In a table tennis ball feeder a disc carries balls in pockets to a port. This part keeps the heap above from falling in. Datum: the disc's axis and the table; x runs along the wiper.
- Port: 44 mm across, centred at (21, 36). Balls in the pockets, 40 mm, reach z 290 and arrive from the −y side.
- The disc's hub sweeps radius 24 at z 292, and rises to z 311.
- Pan: 6.4 mm screw bosses, tops at z 291, at (85, 26) and (50, 73), for ST2.9 screws. A rib at about (79, 62) offers support at z 292. Stay within radius 108.
- Wiper: an extension spring, 6 mm across, that pushes back a second ball. It needs two hook points at x 35 and 92, y 0, z 296, and pulls with 6 N.
- Balls must roll off toward the disc's open side and never rest on top.
- No side slides in the tool. 20,000 a year.

Balls must neither wedge below this part nor rest on it, so it is a low hood with a sloping roof. The lower rim is at z 292, 2 mm over the balls in the pockets. The roof starts near z 300 beside the hub and rises outward at 13°, so balls roll back to the open side. Its edges are rounded by 2 mm.

The outline covers the port side and the space behind it out to the pan's wall, about 103 mm from the axis. Its inner edge stays about 30 mm from the axis, clear of the hub.

It is moulded in ABS with 2 mm walls. Two ears, 7 mm wide and 3 mm thick, reach out to the wiper's line with 2.4 mm holes for the hooks. At 6 N × 11 mm they see about 3 MPa. The core rises under them, so no slide is needed. Both screw posts end in 1.5 mm deep cups that centre on the pan's bosses, with wells for the heads.

The part in build123d (millimetres):

```python
"""Port cover."""

import math
from build123d import *

WALL = 2
DRAFT = 0.7
CLEAR = 3.2
BOSS = 6.4
WELL = 6.4
HOOD_Z = 292
HOOD_SEAT_Z = 291
HOOD = [(30, 11, 4), (102, 11, 4), (87, 61, 40), (43, 94, 4), (9, 35, 6)]
ROOF_R, ROOF_Z, ROOF_BEARING, ROOF_SLOPE = 30, 300, 128, 13  # its lowest edge, the way it rises, and how steeply
HOOD_SCREWS = [(85, 26), (50, 73)]
WIPER_XS = (35, 92)
WIPER_Z = 296
EAR_W, EAR_T, HOOK_D = 7, 3, 2.4  # the ears in which the wiper's hooks hang
CUT = Mode.SUBTRACT


def tan(degrees):
    return math.tan(math.radians(degrees))


def polar(r, bearing):
    return r * math.sin(math.radians(bearing)), -r * math.cos(math.radians(bearing))


def run(corners, closed=False):
    """Lines through corners (u, v, radius), with an arc at each that has a radius."""
    points, edges, marks = [Vector(c[0], c[1]) for c in corners], [], []
    for k, (p, c) in enumerate(zip(points, corners)):
        if len(c) < 3 or c[2] <= 0 or not closed and k in (0, len(points) - 1):
            marks.append((p, None, p))
            continue
        a, b = (points[k - 1] - p).normalized(), (points[(k + 1) % len(points)] - p).normalized()
        half = math.acos(a.dot(b)) / 2
        marks.append((p + a * c[2] / math.tan(half), p + (a + b).normalized() * c[2] * (1 / math.sin(half) - 1), p + b * c[2] / math.tan(half)))
    for k, (start, middle, end) in enumerate(marks):
        if middle is not None:
            edges.append(Edge.make_three_point_arc(start, middle, end))
        if (closed or k < len(marks) - 1) and (marks[(k + 1) % len(marks)][0] - end).length > 1e-6:
            edges.append(Edge.make_line(end, marks[(k + 1) % len(marks)][0]))
    return Wire(edges)


def inset(corners, by, closed=False):
    """The corners moved to the left of their run, radii and all. The ends of an open run keep their height, or stay on the axis."""
    points, moved = [Vector(c[0], c[1]) for c in corners], []
    for k, (p, c) in enumerate(zip(points, corners)):
        a, b = (p - points[k - 1]).normalized(), (points[(k + 1) % len(points)] - p).normalized()
        if not closed and k in (0, len(points) - 1):
            way = b if k == 0 else a
            moved.append((0, p.Y + by * way.X) if p.X == 0 else (p.X - by / way.Y, p.Y))
            continue
        q = p + Vector(-a.Y - b.Y, a.X + b.X) * by / (1 + a.dot(b))
        moved.append((q.X, q.Y, max(c[2] - math.copysign(1, a.cross(b).Z) * by, 0.3) if len(c) > 2 else 0))
    return moved


def prism(corners, root, tip, draft=DRAFT):
    """An anticlockwise outline at height root, which shrinks by its draft on the way to height tip."""
    ends = (corners, root), (inset(corners, abs(tip - root) * tan(draft), closed=True), tip)
    return Solid.make_loft([Pos(0, 0, z) * run(c, closed=True) for c, z in ends], ruled=True)


def post(at, root, tip, d, draft=DRAFT):
    """A drafted round boss, or the pin that cores a hole: d across at height tip."""
    plane = Plane((at[0], at[1], root), z_dir=(0, 0, tip - root))
    if not draft:
        return Solid.make_cylinder(d / 2, abs(tip - root), plane)
    return Solid.make_cone(d / 2 + abs(tip - root) * tan(draft), d / 2, abs(tip - root), plane)


def socket_for(at, seat, mouth, d):
    """The recess that takes the end of a boss d across: 0.15 of play at its seat, and a lead-in."""
    return post(at, mouth, seat, d + 0.3, 10)


def hood(depth=0.0):
    rise = Vector(*polar(1, ROOF_BEARING))
    walls = prism(inset(HOOD, depth, True), HOOD_Z, ROOF_Z + 20, 2)
    return walls.split(Plane(rise * ROOF_R + Vector(0, 0, ROOF_Z - depth), z_dir=rise * tan(ROOF_SLOPE) - Vector(0, 0, 1)))


top = ROOF_Z + 20
with BuildPart() as cover:
    add(hood())
    fillet(cover.faces().sort_by(Axis.Z)[-1].edges(), 2)
    with BuildSketch(Plane.XY.offset(WIPER_Z - EAR_T / 2)):
        for x in WIPER_XS:
            SlotCenterPoint((x, HOOD[0][1] / 2), (x, 0), EAR_W)
            with Locations((x, HOOD[0][1])):
                Rectangle(EAR_W, 3)
            with Locations((x, 0)):
                Circle(HOOK_D / 2, mode=CUT)
    extrude(amount=EAR_T)
    add(hood(WALL), mode=CUT)
    for at in HOOD_SCREWS:
        add(post(at, top, HOOD_SEAT_Z - 1.5, WELL + 3) & hood(1).fuse(post(at, HOOD_Z, HOOD_SEAT_Z - 2, 14, 0)))
        add([post(at, top, HOOD_SEAT_Z + WALL, WELL), socket_for(at, HOOD_SEAT_Z, HOOD_SEAT_Z - 1.5, BOSS)], mode=CUT)
    with Locations((0, 0, HOOD_Z)), Locations(*HOOD_SCREWS):
        Hole(CLEAR / 2)

result = cover.part
```
